To keep a drone's arm open or folded without play, this pin slides upright beside the hinge and wedges into the arm's lug. Depths are from the underside of a cover plate. The housing guides the pin in a 10 mm bore down to 8.2 mm and in an 8 mm bore from 18.5 to 23.5 mm. Below that a finger well, 14 mm wide, opens in the housing's flat underside at 25.5 mm; only the ear round the hinge, beside the well, reaches down to 28.3 mm. The lug lies at 10 to 13 mm. Its rim has a radius of 9 mm about a hinge 11.5 mm away, and its notches taper by 8° a side, from a radius of 4.86 mm at the top to 4.44 mm. With the arm on its open or folded stop, the notch's centre is also 11.5 mm from the hinge, but 0.3 mm to one side of the pin's axis, so that the pin presses the arm onto the stop. A spring of 7 mm diameter, 10.1 mm long when fitted, pushes down from the plate with 5.7 N. The rotor twists the arm with up to 0.24 N m. A finger pushes the pin up, and the lug must then turn past it. 400 a year, outdoors.

Play is taken up by a cone of 8° a side, 5 mm high, which the spring drives into the notch and which follows wear. It bears on one flank at the notch's mouth, and the line of that push passes the hinge at 8.4 mm. The rotor's 0.24 N m thus puts 29 N on it and would lift it with about 4 N (29 N x tan 8°), so 5.7 N holds it.

To let the lug past, the pin is cut to a waist of 4.3 mm below the cone. The rim comes within 2.5 mm of the pin's axis and the waist takes 2.15 mm of that. A lift of 3.3 mm brings the cone's tip 0.6 mm above the lug; the pin can rise 3.6 mm.

A 9.92 mm collar and a 7.92 mm button guide it in the two bores. The button stands 2 mm out of the well but ends 0.8 mm short of the ear, which a flat surface laid along the underside meets first. A tilted one can press the button flush with the underside. That lifts the pin 2 mm and loosens the arm, but doesn't free it, as the lug is clear only at 2.7 mm. A pocket 6.5 mm deep takes the spring. All outside faces are turned in one chucking from 303 stainless, to run true, and blackened.

The part in CadQuery (millimetres):

```python
"""Lock pin, upright. Its z = 0 is the cone's tip, 12.7 mm below the cover plate when locked; LOCK_Z and BUTTON_Z are heights above the ground."""

import math
import cadquery as cq

PIN_PLAY = 0.08
LOCK_Z, LOCK_D, LOCK_H, LOCK_POCKET, CONE_H, CONE_ANGLE, WAIST_D = 103.3, 10, 9.1, 6.5, 5, 8, 4.3
BUTTON_D = 8
BUTTON_Z = 88.5
BUTTON_H = 8
SPRING_BORE = 7.5

LOCK_R = (LOCK_D - PIN_PLAY) / 2
BUTTON_R = (BUTTON_D - PIN_PLAY) / 2
BUTTON_FROM, WAIST_FROM = BUTTON_Z - LOCK_Z, BUTTON_Z + BUTTON_H - LOCK_Z


def cone_r(height):
    """The radius of the lock's cone, so high above its tip."""
    return LOCK_R - (CONE_H - height) * math.tan(math.radians(CONE_ANGLE))


LOCK_PROFILE = [
    (LOCK_R - 0.3, LOCK_H),
    (LOCK_R, LOCK_H - 0.3),
    (LOCK_R, CONE_H),
    (cone_r(0), 0),
    (WAIST_D / 2, 0),
    (WAIST_D / 2, WAIST_FROM),
    (BUTTON_R, WAIST_FROM),
    (BUTTON_R, BUTTON_FROM + 0.4),
    (BUTTON_R - 0.4, BUTTON_FROM),
]


def make_lock_pin():
    """Guided at its collar and at its button. The spring drives its cone into a notch until all play is gone, and follows up wear;
    a push on the button lifts the cone clear, and the lug turns past the waist."""
    return (
        cq.Workplane("XZ")
        .polyline([(0, LOCK_H), *LOCK_PROFILE, (0, BUTTON_FROM)])
        .close()
        .revolve(360, (0, 0, 0), (0, 1, 0))
        .faces(">Z")
        .workplane(origin=(0, 0, LOCK_H))
        .hole(SPRING_BORE, LOCK_POCKET)
    )


result = make_lock_pin()
```
